A stepper motor drives a 5 mm wide T5 belt through this pulley, with up to 0.28 N m. Distances count down from the motor's face: the shaft is 5 mm thick and 22 mm long, with a flat 2 mm from its axis from 5 mm down; the bracket, with a 22.4 mm hole through which the pulley must leave together with the motor, ends at 5 mm; the belt's middle is at 9.3 mm, and its two runs come in parallel, with pitch lines 12.7 mm apart, and wrap half a turn. It works indoors on a warm shaft, 50 a year.

Runs 12.7 mm apart mean a pitch circumference of 40 mm, so eight teeth. Stock pulleys seldom go that small and 50 a year don't justify a cutter, so I print it in ABS, solid, in 0.15 mm layers with the teeth upright.

The teeth leave only about 1.9 mm of wall round the bore, too little for a fixing. A hub below them, 20 mm across and 9 mm high, has the room and still passes the 22.4 mm hole. It also keeps the belt from running off downward. The toothed part is 7 mm long, from 6 to 13 mm below the motor's face.

The bore has a flat, so the torque doesn't hang on friction. I draw it at 5.2 mm, as printed holes come out tight, and expect a push fit. An M3 grub screw opposite the flat draws the two flats together. Its steel nut slides in from the hub's end, since a thread in plastic would strip.

CAD program (FreeCAD, mm):

```python
"""Pulley. z counts up toward the motor from the hub's end, which lies 22 mm below the motor's face."""

import math
import FreeCAD as App
import Part
from FreeCAD import Vector

M3_HOLE = 3.4
LEAD_IN = 0.4
POCKET_PLAY = 0.3
M3_NUT_AF, M3_NUT_H = 5.5, 2.4
SHAFT_D = 5
SHAFT_FLAT = 2
BELT_PITCH = 5
TOOTH_H = 1.2
TOOTH_TIP = 1.8
TOOTH_ROOT = 2.65
CORD_DEPTH = 0.42
PULLEY_TEETH = 8
HUB_D = 20
HUB_H = 9
PULLEY_H = 16
PULLEY_BORE = 5.2
GRUB_NUT_R = 4.5
PULLEY_FLAT = SHAFT_FLAT + (PULLEY_BORE - SHAFT_D) / 2
PITCH_R = PULLEY_TEETH * BELT_PITCH / (2 * math.pi)
X = Vector(1, 0, 0)
Z = Vector(0, 0, 1)


def pocket(at, way, depth, d):
    return Part.makeCylinder(d / 2, depth, at, way)


def lead_in(at, way, d):
    return Part.makeCone(d / 2 + LEAD_IN, d / 2 - LEAD_IN, 2 * LEAD_IN, at, way)


def nut_pocket(at, way, depth, af, slot, play=POCKET_PLAY):
    """A hexagonal pocket along x, a corner up; it runs out downward by slot, so that the nut slides in."""
    half = (af + play) / 2
    corner = half / math.cos(math.pi / 6)
    points = [(-half, -slot), (half, -slot), (half, corner / 2), (0, corner), (-half, corner / 2)]
    points = [at + Vector(0, y, z) for y, z in points]
    return Part.Face(Part.makePolygon(points + points[:1])).extrude(way * depth)


tip = PITCH_R - CORD_DEPTH
root = tip - TOOTH_H - 0.2

hub = Part.makeCylinder(HUB_D / 2, HUB_H)
hub = hub.makeChamfer(LEAD_IN, [e for e in hub.Edges if isinstance(e.Curve, Part.Circle)])

# The grooves' flanks run on past the tip circle
mouth = tip + 1
flare = (TOOTH_ROOT / 2 + 0.2 - TOOTH_TIP / 2) / (tip - root)
mouth_y = TOOTH_TIP / 2 + flare * (mouth - root)
points = [
    Vector(root, -TOOTH_TIP / 2, HUB_H),
    Vector(mouth, -mouth_y, HUB_H),
    Vector(mouth, mouth_y, HUB_H),
    Vector(root, TOOTH_TIP / 2, HUB_H),
]
groove = Part.Face(Part.makePolygon(points + points[:1])).extrude(Z * (PULLEY_H - HUB_H))
teeth = Part.makeCylinder(tip, PULLEY_H - HUB_H, Vector(0, 0, HUB_H))
for i in range(PULLEY_TEETH):
    teeth = teeth.cut(groove.rotated(Vector(0, 0, 0), Z, i * 360 / PULLEY_TEETH))
pulley = hub.fuse(teeth).removeSplitter()

# The D-shaped bore closes to a push fit on the NEMA 17 shaft as it is printed; the grub screw stands opposite the flat, and draws the two flats together
bore = Part.makeCylinder(PULLEY_BORE / 2, PULLEY_H)
bore = bore.cut(Part.makeBox(SHAFT_D, SHAFT_D, PULLEY_H, Vector(PULLEY_FLAT, -SHAFT_D / 2, 0)))
pulley = pulley.cut(bore)
pulley = pulley.cut(lead_in(Vector(0, 0, 0), Z, PULLEY_BORE))
pulley = pulley.cut(lead_in(Vector(0, 0, PULLEY_H), -Z, PULLEY_BORE))
pulley = pulley.cut(pocket(Vector(0, 0, HUB_H / 2), -X, HUB_D, M3_HOLE))
pulley = pulley.cut(nut_pocket(Vector(POCKET_PLAY - GRUB_NUT_R, 0, HUB_H / 2), -X, M3_NUT_H + POCKET_PLAY, M3_NUT_AF, slot=HUB_H))

result = pulley
Part.show(result)
```
